We need 100 a year of the outer cover for a brace's ankle joint, which also houses the spring that holds the foot up. Datum is the axle: x forward, y up, depth outward from the joint's back face. The cover seats at depth 8.03 and supports the 12 mm axle nut, which ends at 10.4 with a 0.2 mm bevel, against 2.3 kN. M5 countersunk screws go in at y = 0 and y = 18, the upper one through a 9 mm spigot that also ends at 10.4. In front, from x = 8.8 and y = 8, a lug rises to 10.4 too; its M5 stop screw, at x = 13.5 and depth 6, reaches down to y = 3. The spring stack stands at x = -17, depth 6: a 7 mm ball, a pin with a head of 8.15 mm, and a spring 8 mm across. It rests on the stirrup's nub, 3.6 mm wide and centred on x = -17.5, at y = 0.5, reaches y = 48 and pushes with up to 220 N. A screw, M9 x 0.75 and 6 mm long, closes it from above. The stirrup needs a stop at 12 degrees of toe drop. Expect sweat and rain.

Cover and spring housing are one piece, so the spring's force stays in line with the stirrup and no joint between them has to be screwed. It is milled from 7075-T6 plate and anodised; the duct is drilled and tapped from the top.

The duct is 11 mm wide with a bore of 8.25, which guides the pin's head with 0.1 mm of play and leaves side walls of about 1.4 mm, or 1 mm at the thread. Its top is at y = 54: 48 for the stack and 6 for the closing screw. At the bottom it opens over the stirrup, whose shoulders meet its mouth at 12 degrees. A notch lets the cover pass over the nub during assembly.

The axle's land, 1.87 mm deep between its lead-in and the nut's bevel, carries 2,300 / (12 x 1.87) = 102 MPa. A 9 mm socket on the spigot passes that load on, so the screws only clamp. The outer face lies at depth 13.5, with edges rounded to 1.5 mm.

CAD program (FreeCAD, mm):

```python
"""Ankle cover."""

import math
import FreeCAD as App
import Part
from FreeCAD import Vector

SEAT_TOP = 10.4
LEAD_IN = 0.3
CLEARANCE, SINK = {3: 3.4, 4: 4.5, 5: 5.5}, {3: 6.4, 4: 8.5, 5: 10.2}
SHIM, SIDE_PLAY = 0.5, 0.03  # the sliding washers are picked from 0.4 to 0.6 thick, so that no more play is left
STIRRUP_AT = 4.5
STIRRUP_THICK = 3
STIRRUP_MID = STIRRUP_AT + STIRRUP_THICK / 2
ANKLE_BLOCK = STIRRUP_AT + STIRRUP_THICK + SIDE_PLAY + SHIM
ANKLE_FACE = 13.5
ANKLE_SCREW = (0, 18)
ANKLE_EDGE = 1.5
SPIGOT_D = 9
ANKLE_AXLE = 12
ANKLE_NUT_END = SEAT_TOP
DUCT_X, DUCT_WIDE, DUCT_TOP, DUCT_BORE, DUCT_END = -17, 11, 54, 8.25, -1.5
DUCT_AT = STIRRUP_MID - DUCT_WIDE / 2
DUCT_BACK, DUCT_FRONT = DUCT_X - DUCT_WIDE / 2, DUCT_X + DUCT_WIDE / 2
ANKLE_COVER = [(DUCT_BACK, DUCT_TOP, 1.6), (DUCT_BACK, -13, 10), (13, -13, 12), (17.5, 6, 20), (19, 23.4, 1.6), (DUCT_FRONT, 25.8, 3.2), (DUCT_FRONT, DUCT_TOP, 1.6)]
LUG_BACK = 8.8
LUG_ROOM = SEAT_TOP + 0.1
NUB_X = -17.5
NUB_NOTCH = [(NUB_X - 2.2, -3), (NUB_X + 2.2, -3), (NUB_X + 2.2, 3, 1.6), (NUB_X - 2.2, 3, 1.6)]  # lets the cover pass over the nub
ADAPTER_D = 9
DUCT_TAP = 8
ALONG_Y = App.Rotation(Vector(1, 0, 0), -90)  # turns a piece's z axis up the leg
DUCT = App.Placement(Vector(DUCT_X, 0, STIRRUP_MID), ALONG_Y)


def rounded(corners):
    """A face through corners (x, y) or (x, y, radius)."""
    spots, bends = [Vector(c[0], c[1], 0) for c in corners], []
    for k, (p, c) in enumerate(zip(spots, corners)):
        r = c[2] if len(c) > 2 else 0
        if not r:
            bends.append((p,))
            continue
        a = (spots[k - 1] - p).normalize()
        b = (spots[(k + 1) % len(spots)] - p).normalize()
        half = a.getAngle(b) / 2
        reach = r / math.tan(half)
        bends.append((p + a * reach, p + (a + b).normalize() * (r * (1 / math.sin(half) - 1)), p + b * reach))
    edges = []
    for bend, onward in zip(bends, bends[1:] + bends[:1]):
        if len(bend) > 1:
            edges.append(Part.Arc(*bend).toShape())
        if (bend[-1] - onward[0]).Length > 1e-6:
            edges.append(Part.LineSegment(bend[-1], onward[0]).toShape())
    return Part.Face(Part.Wire(edges))


def layer(face, low, high):
    """The face as a slab between two levels."""
    return face.translated(Vector(0, 0, low)).extrude(Vector(0, 0, high - low))


def spun(profile):
    """A turned solid from its (radius, z) corners."""
    points = [Vector(r, 0, z) for r, z in profile]
    face = Part.Face(Part.makePolygon(points + points[:1]))
    return face.revolve(Vector(0, 0, 0), Vector(0, 0, 1), 360)


def bore(d, low, high, at=(0, 0), lead=(0, 0)):
    """What a hole takes away, with a lead-in or countersink at its low and its high end."""
    r = d / 2
    profile = [(0, low), (r + lead[0], low)]
    if lead[0]:
        profile.append((r, low + lead[0]))
    if lead[1]:
        profile.append((r, high - lead[1]))
    profile += [(r + lead[1], high), (0, high)]
    return spun(profile).translated(Vector(at[0], at[1], 0))


def sunk(size, low, high, at):
    """The hole for a countersunk screw whose head lies at high."""
    return bore(CLEARANCE[size], low, high, at, (0, (SINK[size] - CLEARANCE[size]) / 2))


cover = layer(rounded(ANKLE_COVER), ANKLE_BLOCK, ANKLE_FACE)
cover = cover.makeFillet(ANKLE_EDGE, [e for e in cover.Edges if e.CenterOfMass.z > ANKLE_FACE - 0.001])
cover = cover.fuse(layer(rounded([ANKLE_COVER[0], (DUCT_BACK, 0), (DUCT_FRONT, 0), ANKLE_COVER[-1]]), DUCT_AT, ANKLE_BLOCK)).removeSplitter()

tools = [
    layer(rounded(NUB_NOTCH), DUCT_AT, STIRRUP_AT),
    layer(rounded([(LUG_BACK - 0.2, 5, 3.2), (12, 0, 3.2), (30, 0), (30, 30), (LUG_BACK - 0.2, 30)]), ANKLE_BLOCK, LUG_ROOM),
    bore(ANKLE_AXLE, ANKLE_BLOCK, ANKLE_NUT_END, lead=(LEAD_IN, 0)),
    bore(SPIGOT_D, ANKLE_BLOCK, LUG_ROOM, ANKLE_SCREW, (LEAD_IN, 0)),
    sunk(5, ANKLE_BLOCK, ANKLE_FACE, (0, 0)),
    sunk(5, ANKLE_BLOCK, ANKLE_FACE, ANKLE_SCREW),
    spun([(0, DUCT_END - DUCT_BORE / 2 / math.tan(math.radians(70))), (DUCT_BORE / 2, DUCT_END), (DUCT_BORE / 2, DUCT_TOP), (0, DUCT_TOP)]).transformed(DUCT.toMatrix()),
    bore(ADAPTER_D, DUCT_TOP - DUCT_TAP, DUCT_TOP).transformed(DUCT.toMatrix()),
]
for tool in tools:
    cover = cover.cut(tool)

result = cover.removeSplitter()
Part.show(result)
```
